The cables of a robot plug into a removable plate, which closes the outer end of a short steel box on the robot's base. Two of these parts, one at each side of the box, give the plate's screws their hold.

- Box: 200 wide, 150 high, wall 5, outer corners rounded to 10; mild steel, painted after welding.
- Plate: 5 thick, lying flat on the box's end and reaching 25 past it on both sides. It has 6.6 holes 112.5 either side of the box's middle, 45 above and below it.
- The plate comes off for every change of harness, with access from outside only.
- A stuck plug may be pulled with 300 N.
- 300 a year.

With the thread in this part, nobody has to hold a nut behind it each time the plate comes off.

A piece of 25 x 10 flat bar, sawn to 120, is enough. S235 welds to the box like for like. Lying flush with the box's end, it fills the 25 mm by which the plate overhangs. Its length stays on the straight part of the box's side: 150 less two 10 mm corners is 130.

Two M6 threads go right through, 90 apart on the middle line. The 10 mm depth gives 1.7 diameters of thread, which stands repeated use; the pull is only 75 N a screw on average.

The model, in FreeCAD:

```python
"""Box ear."""

import FreeCAD as App
import Part
from FreeCAD import Vector

# the socket plate is screwed to two of these
w, h, t = 25, 120, 10
screws = [(0, -45), (0, 45)]
d = 6  # tapped through

ear = Part.makeBox(w, h, t, Vector(-w / 2, -h / 2, 0))
for x, y in screws:
    ear = ear.cut(Part.makeCylinder(d / 2, t, Vector(x, y, 0)))

result = ear
Part.show(result)
```
